- Upper member of a cab door's frame; 80 a year.
- Datum: the rail's front end on its axis; lengths run aft.
- Front stile: 25.4 mm square tube, leaning back 5° from upright. Rear stile: the same tube, upright, its front face at 680 mm. The rail is welded between them and to the door's skin outside.
- A mirror is screwed through skin and rail with two M6 screws, at 98 and 121 mm. Each runs in a steel sleeve, 9.53 mm across and 25.4 mm long, welded into the rail.
- A lug for the door stay is welded on at 606 mm. Wind on the open door pulls there with 700 N, square to the door.
- Painted, outdoors.

The stay's pull is the load that counts. It acts 74 mm from the rear stile, so the rail bends with 700 × 606 × 74 / 680 = 46 N m. Square tube of 25.4 × 2.4 mm, with its rounded corners, has about 1,440 mm³, which gives 32 MPa. The stiles' own size is therefore enough, and all faces of the frame come flush for the skin.

The tube is sawn to 680 mm. The front end is cut at 5° to lie on the leaning stile, the rear end square.

Two 9.6 mm holes go through both walls for the sleeves. Without sleeves, the mirror's screws would squeeze the 2.4 mm walls together and work loose. The holes are drilled at the front, where the stay's bending is small. S235 welds easily to stiles and skin.

CAD program (FreeCAD, mm):

```python
"""Top rail, drawn upright: z runs aft from its front end, and x points down."""

import math
import FreeCAD as App
import Part
from FreeCAD import Vector

RIGHT = Vector(0, 1, 0)
SILL = 365
FRONT_X = 9
LEAN = 5
SLOPE = math.tan(math.radians(LEAN))
STILE, STILE_WALL, STILE_BACK, STILE_X = 25.4, 2.4, 60, 892  # door frame
DOOR_RAILS = {"top": 1707}
MIRROR_AT = (268, DOOR_RAILS["top"])
MIRROR_SCREWS = (29, 52)
SLEEVE = (9.525, 1.5)  # tube that keeps the mirror's screws from crushing the top rail


def drill(shape, points, axis, d, depth):
    """Holes in the part at hand, entering a face that looks along axis."""
    return shape.cut([Part.makeCylinder(d / 2, depth, p, -axis) for p in points])


def pillar_x(z):
    return FRONT_X + (z - SILL) * SLOPE


def door_stile_x(z):
    return pillar_x(z) + STILE_BACK


def rounded_bar(size, radius, z0, z1):
    """A square bar about the z axis, with its long edges rounded."""
    bar = Part.makeBox(size, size, z1 - z0, Vector(-size / 2, -size / 2, z0))
    long_edges = [e for e in bar.Edges if abs(e.BoundBox.ZLength - (z1 - z0)) < 0.01]
    return bar.makeFillet(radius, long_edges)


STILE_RUN = STILE / 2 / math.cos(math.radians(LEAN))

size, wall = STILE, STILE_WALL
rail_start = door_stile_x(DOOR_RAILS["top"]) + STILE_RUN
length = STILE_X - STILE / 2 - rail_start

outside = rounded_bar(size, wall + 1, -size, length)
inside = rounded_bar(size - 2 * wall, 1, -2 * size, length + size)
rail = outside.cut(inside)

# mitre at the front end, against the leaning stile
mitre = Part.Face(Part.makePolygon([
    Vector(-size, -size, size * SLOPE),
    Vector(size, -size, -size * SLOPE),
    Vector(size, -size, -2 * size),
    Vector(-size, -size, -2 * size),
    Vector(-size, -size, size * SLOPE),
])).extrude(Vector(0, 2 * size, 0))
rail = rail.cut(mitre)

# How far along the rail its cross holes lie, and their size.
spots = [MIRROR_AT[0] + x - rail_start for x in MIRROR_SCREWS]
d = SLEEVE[0] + 0.075
rail = drill(rail, [Vector(0, size / 2, z) for z in spots], RIGHT, d, size)

result = rail.removeSplitter()
Part.show(result)
```
